The large wheel before a servo's last mesh. It turns at about 250 rpm and passes on 113 mN m when the servo stalls at 7.4 V, in both directions.

It is fixed for good on a steel hub: spigot 2.23 mm across and 1.55 mm long, whose lower end must stay the thrust face. Measure upward from that end. The driving pinion has 11 teeth, module 0.25, 20 degrees, shift +0.35, at 6.0 mm centres, and its teeth reach from −0.35 to 1.8 mm. The reduction is 37/11. A fixed 1.0 mm pin stands 5.6 mm from the wheel's axis, right through its level. The output gear passes above, at 1.85 mm. Greased, sealed case; 50,000 a year. Module 0.3 is the finest that we hob.

With 37 teeth of module 0.25 the tips reach 4.79 mm from the axis, and the fixed pin's near side is at 5.1. That leaves 0.31 mm, so the wheel clears the pin.

The tooth force is 113 mN m / 4.63 mm = 24 N. On a 1.5 mm face, with a form factor near 0.3, the roots see about 220 MPa. Drawn brass takes that, and runs well against a hard pinion.

The module is finer than our hobs, so the wheel is cut from drawn gear rod, faced on the lathe and reamed. The bore is 2.2 mm, for 0.03 mm of press on the spigot, and a 0.1 mm chamfer starts it. The wheel is 0.05 mm thinner than the spigot is long, which keeps the brass off the thrust face. It is a plain disc: at this size spokes or a hub would save almost nothing.

CAD program (CadQuery, mm):

```python
"""Wheel 4. The origin is the middle of its underside, 0.05 above the spigot's lower end; z0 and z1 are heights in the servo, and only their difference counts here."""

import math
import cadquery as cq


class Gear:
    def __init__(self, module, teeth, shift, z0, z1):
        self.module = module
        self.teeth = teeth
        self.shift = shift
        self.z0 = z0
        self.z1 = z1


SHIFT = 0.35
WHEEL_4 = Gear(0.25, 37, -SHIFT, 17.2, 18.7)
PRESSURE_ANGLE = 20
BACKLASH = 0.01
SPIGOT_D = 2.2
BORE_CHAMFER = 0.1


def tip_r(gear):
    return gear.module * (gear.teeth / 2 + gear.shift + 1)


def root_r(gear):
    return gear.module * (gear.teeth / 2 + gear.shift - 1.25)


def polar(r, degrees):
    return r * math.cos(math.radians(degrees)), r * math.sin(math.radians(degrees))


def teeth(gear):
    """Involute teeth, the first one on +X."""
    angle, pitch = math.radians(PRESSURE_ANGLE), 360 / gear.teeth
    base, root, tip = gear.module * gear.teeth / 2 * math.cos(angle), root_r(gear), tip_r(gear)
    at_pitch = (math.pi / 2 + 2 * gear.shift * math.tan(angle) - BACKLASH / gear.module) / gear.teeth

    def half(r):
        roll = math.acos(min(base / r, 1))
        return math.degrees(at_pitch + math.tan(angle) - angle - math.tan(roll) + roll)

    foot = max(base, root)
    middle = (foot + tip) / 2
    plan = cq.Workplane("XY").moveTo(*polar(root, -half(foot)))
    for at in (k * pitch for k in range(gear.teeth)):
        if foot > root:
            plan = plan.lineTo(*polar(foot, at - half(foot)))
        plan = (
            plan.threePointArc(polar(middle, at - half(middle)), polar(tip, at - half(tip)))
            .threePointArc(polar(tip, at), polar(tip, at + half(tip)))
            .threePointArc(polar(middle, at + half(middle)), polar(foot, at + half(foot)))
        )
        if foot > root:
            plan = plan.lineTo(*polar(root, at + half(foot)))
        plan = plan.threePointArc(polar(root, at + pitch / 2), polar(root, at + pitch - half(foot)))
    return plan.close()


gear = WHEEL_4
bore = SPIGOT_D

wheel = (
    teeth(gear)
    .extrude(gear.z1 - gear.z0)
    .faces(">Z")
    .workplane(origin=(0, 0, 0))
    .cskHole(bore, bore + 2 * BORE_CHAMFER, 90)
)

result = wheel
```
